The survey boat's two underwater motors have their cable joint in a chamber at the front, which is filled with resin. Design the cap that closes this chamber and leads the water round the motor. 300 a year.

Datum is the motor's front face, on its axis. The motor is 58 mm in diameter, the chamber 48 mm. The cap is set while the resin is still wet, and the resin is what holds it. The hull's roof slopes down ahead of the motor: it crosses the axis 56 mm ahead of the face, and at 29 mm above the axis it is only 24 mm ahead. Part of the propeller's water comes through that gap, the rest from below. Expect driftwood, sand and constant immersion.

The gap to the roof shapes it. With a square edge, a cap 17 mm long would leave about 4.5 mm for the water at its upper corner. A 16 mm round on that edge opens it to 11 mm and keeps the cap short.

It is sintered in PA12, which is tough against driftwood and needs no tool at 300 a year. It also gives the round outside and the hollow inside in one go.

A spigot 4 mm long and 47.4 mm in diameter centres it in the chamber with 0.3 mm all round, so surplus resin can escape. The inside is hollow, 42 mm wide, and open towards the chamber, so that resin fills it and grips it. The chamber is filled with its mouth up, so the cap goes on like a bell: with a closed front, the resin would close the gap round the spigot and the air would stay in the hollow. That would leave only the spigot's 4 mm to hold the cap. So the front has a 5 mm hole on the axis, through which the air leaves and the hollow is topped up until resin stands in the hole. The front is 4 mm thick and the rim 8 mm, since that is what meets the driftwood. Outside it continues the motor's 58 mm without a step.

CAD program (build123d, mm):

```python
"""Nose cone. Set into the wet resin, it closes the cable's chamber."""

from build123d import *

MOTOR_D = 58
CHAMBER_D = 48
NOSE_L = 17
NOSE_R = 16
NOSE_SPIGOT = 4
NOSE_VENT_D = 5  # lets the air out of the hollow, and the last resin in


def level(part, z):
    """The edges that lie at height z."""
    return [e for e in part.edges() if all(abs((e @ t).Z - z) < 1e-3 for t in (0, 0.3, 1))]


def section(*points):
    """Half the section of a round piece, from (radius, z)."""
    return Face(Wire.make_polygon([(r, 0, z) for r, z in points]))


def rod(d, z0, z1):
    return Solid.make_cylinder(d / 2, abs(z1 - z0), Plane.XY.offset(min(z0, z1)))


spigot = CHAMBER_D / 2 - 0.3
with BuildPart() as cone:
    revolve(section((0, NOSE_SPIGOT), (spigot - 0.5, NOSE_SPIGOT), (spigot, NOSE_SPIGOT - 0.5), (spigot, 0), (MOTOR_D / 2, 0), (MOTOR_D / 2, -NOSE_L), (0, -NOSE_L)), Axis.Z)
    fillet(level(cone, -NOSE_L), NOSE_R)
    add(rod(CHAMBER_D - 6, NOSE_SPIGOT, 4 - NOSE_L), mode=Mode.SUBTRACT)
    fillet(level(cone, 4 - NOSE_L), NOSE_R - 4)
    add(rod(NOSE_VENT_D, 0, -NOSE_L - 1), mode=Mode.SUBTRACT)

result = cone.part
```
